As a lift goes down, the end of its screw spindle rises above a shelf. It needs a fixed guard, which also carries the two limit sensors. Heights are from the shelf's top, on the spindle's axis.

- The spindle ends in a 38 mm cam, 14 mm long. Its underside is at 30 mm with the lift up, and its top at 354 mm with the lift down. It may overrun 5 mm each way.
- Sensors: M12, facing the cam from the rear, at 30 and 354 mm, with faces 1.5 mm off it.
- Each sits in a flat slide with ±5 mm of travel along the spindle. Slide screws: M5 × 10, each through a 1 mm washer and the 4 mm slide, 24 and 44 mm from the sensor, toward mid-height.
- The guard is welded to the steel shelf; a plate closes its top.
- Oily dust, no load. Sixty a year.

Slides need a flat face, so a square tube suits better than a round one. A 50 × 50 × 3 mm tube is 44 mm inside and leaves 3 mm round the cam.

The cam's top reaches 359 mm at the end of its overrun. I saw the tube to 378 mm, which keeps 19 mm under the closing plate.

All holes are in the rear wall. Each sensor looks through a 22 mm window: its own 12 mm plus 10 mm of travel. The windows are at 30 and 354 mm. The slides' M5 threads are at 54, 74, 310 and 330 mm, cut straight into the 3 mm wall. That gives nearly four turns, enough for screws that hold only a small slide. The screws' ends stand 10 − 1 − 4 − 3 = 2 mm into the tube, so the cam passes them with 1 mm to spare. 12 mm screws would hit it and must not be used.

S355 tube is bought in this size and welds to the shelf, so sawing, drilling and tapping are all it needs.

The model, in CadQuery:

```python
"""Cover tube."""

import cadquery as cq

STROKE = 310
COVER_TUBE, COVER_WALL, COVER_L, COVER_SENSOR = 50, 3, 378, 30
SLIDE_SCREWS = (24, 44)
SLIDE_WINDOW = 22
LIFT_CAM_L = 14


def rounded(w, h, r, length):
    return cq.Workplane("XY").rect(w, h).extrude(length).edges("|Z").fillet(r)


def holes(d, at):
    return cq.Workplane("XZ").pushPoints(at).circle(d / 2).extrude(-COVER_TUBE)


def cover_sensors():
    """The lower edge of the spindle's cam reaches the first at the top of the lift, its upper edge the second at the bottom."""
    return [COVER_SENSOR, COVER_SENSOR + LIFT_CAM_L + STROKE]


def slide_holes():
    """Each slide's screws lie toward the middle of the tube."""
    return [(0, z + way * reach) for z, way in zip(cover_sensors(), (1, -1)) for reach in SLIDE_SCREWS]


bore = COVER_TUBE - 2 * COVER_WALL

result = (
    rounded(COVER_TUBE, COVER_TUBE, 2 * COVER_WALL, COVER_L)
    .cut(rounded(bore, bore, COVER_WALL, COVER_L))
    .cut(holes(SLIDE_WINDOW, [(0, z) for z in cover_sensors()]))
    .cut(holes(5, slide_holes()))
)
```
